This is the lower half of a two-blade folding rotor for a drone. It sits on the motor's bell and turns at up to 6,600 rpm.

Heights are from the bell's flat top. The bell has two M3 threads 20 mm apart, and in its centre a steel shaft head 11 mm across stands 3 mm proud. The blades pivot 24 mm either side of the axis on 10 mm pins, which belong to your part and have heads 12 mm across and 1 mm thick. Each blade's round eye is 26 mm across; 17 mm out from the pin the blade is 24 mm wide, and 34 mm out it is 34 mm wide. Eye, washers and spring make a stack 10 mm high between your part and a flat cap, which must rest on your part in the middle and is held by the same two M3 screws.

Each blade pulls outward with 2 kN, and half of that comes to you. The motor drives with 3 N m. The blades must fold at least 100° each way for transport. Make 250 a year.

The hub must hold two pins exactly, centre itself and keep the cap at its height. I mill it from 6061 flat bar in two set-ups.

It is a 4 mm foot with a post in the middle. The foot is 20 mm wide at the pins and 30 at the centre. At a pin, 10 x 3 + 7.5 x 1 = 37.5 mm² is left beside hole and recess, and 1 kN over that is 27 MPa. The seats are reamed to 10 mm for pressed pins. Recesses of 12.5 x 1 mm below take their heads, so the foot lies flat on the bell.

The post rises to 14 mm: foot plus stack. It is 20 mm across toward the blades, which leaves 1 mm to each eye. With its 9 mm corners it lets the blades fold 107° one way and 109° the other before they meet it.

An 11.1 mm bore centres the hub on the shaft's head. The two screws carry 3 N m / 20 mm = 150 N each.

CAD program (CadQuery, mm):

```python
"""Rotor hub."""

import math
import cadquery as cq

SIDES = (1, -1)
CLEARANCE = {2.5: 2.9, 3: 3.4, 4: 4.5, 5: 5.5, 6: 6.4}
SHAFT_HEAD = 11
HUB_FOOT = 4
HUB_SCREW = 10
HUB_END_R = 10
HUB_MIDDLE_R = 15
BLADE_BOLT = 24
BLADE_ROOT_T = 8
PIVOT_D = 10
PIVOT_HEAD = 12
PIVOT_HEAD_H = 1
THRUST_WASHER, WAVE_WASHER = (16, 10.2, 0.5), (15.5, 10.5, 1)  # they set the friction that the blade folds against


def hub_outline():
    c = (HUB_MIDDLE_R - HUB_END_R) / BLADE_BOLT
    s = math.sqrt(1 - c**2)
    end_x, end_y = BLADE_BOLT + HUB_END_R * c, HUB_END_R * s
    middle_x, middle_y = HUB_MIDDLE_R * c, HUB_MIDDLE_R * s
    return (
        cq.Workplane("XY")
        .moveTo(end_x, -end_y)
        .threePointArc((BLADE_BOLT + HUB_END_R, 0), (end_x, end_y))
        .lineTo(middle_x, middle_y)
        .threePointArc((0, HUB_MIDDLE_R), (-middle_x, middle_y))
        .lineTo(-end_x, end_y)
        .threePointArc((-BLADE_BOLT - HUB_END_R, 0), (-end_x, -end_y))
        .lineTo(-middle_x, -middle_y)
        .threePointArc((0, -HUB_MIDDLE_R), (middle_x, -middle_y))
        .close()
    )


HUB_SCREWS, BLADE_BOLTS = [(0, side * HUB_SCREW) for side in SIDES], [(side * BLADE_BOLT, 0) for side in SIDES]
BLADE_Z = HUB_FOOT + WAVE_WASHER[2] + THRUST_WASHER[2] + BLADE_ROOT_T / 2
HUB_H = BLADE_Z + BLADE_ROOT_T / 2 + THRUST_WASHER[2]

middle = (
    cq.Workplane("XY")
    .box(20, 2 * HUB_MIDDLE_R - 2, HUB_H, centered=(True, True, False))
    .edges("|Z")
    .fillet(9)
)

hub = (
    hub_outline()
    .extrude(HUB_FOOT)
    .union(middle)
    .faces(">Z")
    .workplane(origin=(0, 0, HUB_H))
    .hole(SHAFT_HEAD + 0.1)
    .faces(">Z")
    .workplane(origin=(0, 0, HUB_H))
    .pushPoints(HUB_SCREWS)
    .hole(CLEARANCE[3])
    .faces("<Z")
    .workplane(origin=(0, 0, 0))
    .pushPoints(BLADE_BOLTS)
    .cboreHole(PIVOT_D, PIVOT_HEAD + 0.5, PIVOT_HEAD_H)
)

result = hub
```
